Ten of these blocks, 400 a year, form the top ring of a furnace lining and close the 700 °C heater space round a hanging retort, which is 550 mm in radius, grows 6 mm when hot and must lift out. Heights run down from the deck's underside: the course below, whose flat hot face stands 665 mm from the furnace's axis, ends at 180 mm, and a steel neck, 575 to 583 mm in radius, hangs to 80 mm, where a 25 mm square packing between retort and neck needs a ledge to lie on. Joints lie 18° either side of the block's middle, each with a 20 mm blanket pressed to half and a stiffener, 20 mm thick, reaching 50 mm inward from the 945 mm shell; an upright 10 mm rod stands at 850 mm, and the back may reach 925 mm.

The block has to reach close to the retort without touching it. Its lower 100 mm is bored to a radius of 562 mm: 12 mm clear when cold, and 6 mm when the retort has grown.

The upper 80 mm is opened to 591 mm, which clears the steel neck by 8 mm. The step between the two is the ledge, and it carries the outer 13 mm of the packing's 25 mm width. The packing then stops hot air from rising to the deck.

The sides stand back 5 mm from each joint, so that the blanket is pressed to half. From 846 mm outward the block is narrowed to 516 mm to pass the stiffeners. The inner corners there have a 10.5 mm radius, which a 20 mm cutter can follow. A 10 mm hole threads the block onto its rod.

Ceramic fibre board takes the heat and is light enough to overhang the heater space by 103 mm at the block's middle and about 130 mm at its joints. It is routed, since both bores and the step are simple cuts in board.

The part in OpenSCAD (millimetres):

```openscad
// Collar block. z runs up the furnace's axis from the block's underside, which lies 180 below the deck's underside.

$fn = 96;
ROUND_FN = 720;  // for the furnace's large radii
eps = 0.01;

SHELL_R = 950;
SHELL_T = 5;
DECK_Z = 2200;
BASE_H = 60;
FLOOR_T = 8;
FLOOR_Z = BASE_H + FLOOR_T;
INSIDE_R = SHELL_R - SHELL_T;
DECK_T = 12;
DECK_HOLE_R = 560;
NECK_R = 575;
NECK_T = 8;
NECK_H = 80;
SECTORS = 10;
TIE_R = 850;
TIE_D = 10;
SECTOR = 360 / SECTORS;
FLOOR_BOARD_H = 100;
FOOT_COURSE_H = 260;
COURSE_H = 240;
COURSES = 6;
TOP_COURSE_H = 140;
FELT_T = 20;
COLD_R = INSIDE_R - FELT_T;
REBATE_R = 846;  // clears the stiffener at each joint
REBATE_V = 258;
REBATE_CORNER = 10.5;
JOINT_GAP = 10;  // between blocks, for a blanket of twice that thickness
HEARTH_Z = FLOOR_Z + FLOOR_BOARD_H;
COURSE_ZS = [for (k = [0 : COURSES - 1]) HEARTH_Z + FOOT_COURSE_H + k * COURSE_H];
TOP_COURSE_Z = COURSE_ZS[COURSES - 1] + COURSE_H;
COLLAR_Z = TOP_COURSE_Z + TOP_COURSE_H;
COLLAR_H = DECK_Z - DECK_T - COLLAR_Z;
COLLAR_R = DECK_HOLE_R + 2;  // the retort's radius grows 6 at 650 C
COLLAR_STEP_R = NECK_R + 2 * NECK_T;

module bore(d, z0, z1) {
    translate([0, 0, z0]) cylinder(d = d, h = z1 - z0);
}

// One side of a wedge, from the hot face round the rebate; it stands back from the joint by half the gap.
function wedge_side(face, corner, gap) =
    let (slope = tan(SECTOR / 2), back = gap / 2 / cos(SECTOR / 2))
    [
        [face, face * slope - back],
        [REBATE_R, REBATE_R * slope - back],
        for (a = [180 : 3.75 : 270])
            [REBATE_R + corner * (1 + cos(a)), REBATE_V + corner * (1 + sin(a))],
        [SHELL_R, REBATE_V]
    ];

// One wedge of a course, about the furnace's axis: flat at the hot face, round at the back, threaded on its rod.
module sector(face, height, corner, gap = JOINT_GAP) {
    half = wedge_side(face, corner, gap);
    difference() {
        linear_extrude(height)
            intersection() {
                polygon([
                    for (p = half) [p[0], -p[1]],
                    for (i = [len(half) - 1 : -1 : 0]) half[i]
                ]);
                circle(COLD_R, $fn = ROUND_FN);
            }
        translate([TIE_R, 0, 0]) bore(TIE_D, -eps, height + eps);
    }
}

difference() {
    sector(COLLAR_R / 2, COLLAR_H, REBATE_CORNER);
    bore(2 * COLLAR_R, -eps, COLLAR_H + eps, $fn = ROUND_FN);
    bore(2 * COLLAR_STEP_R, COLLAR_H - NECK_H, COLLAR_H + eps, $fn = ROUND_FN);
}
```
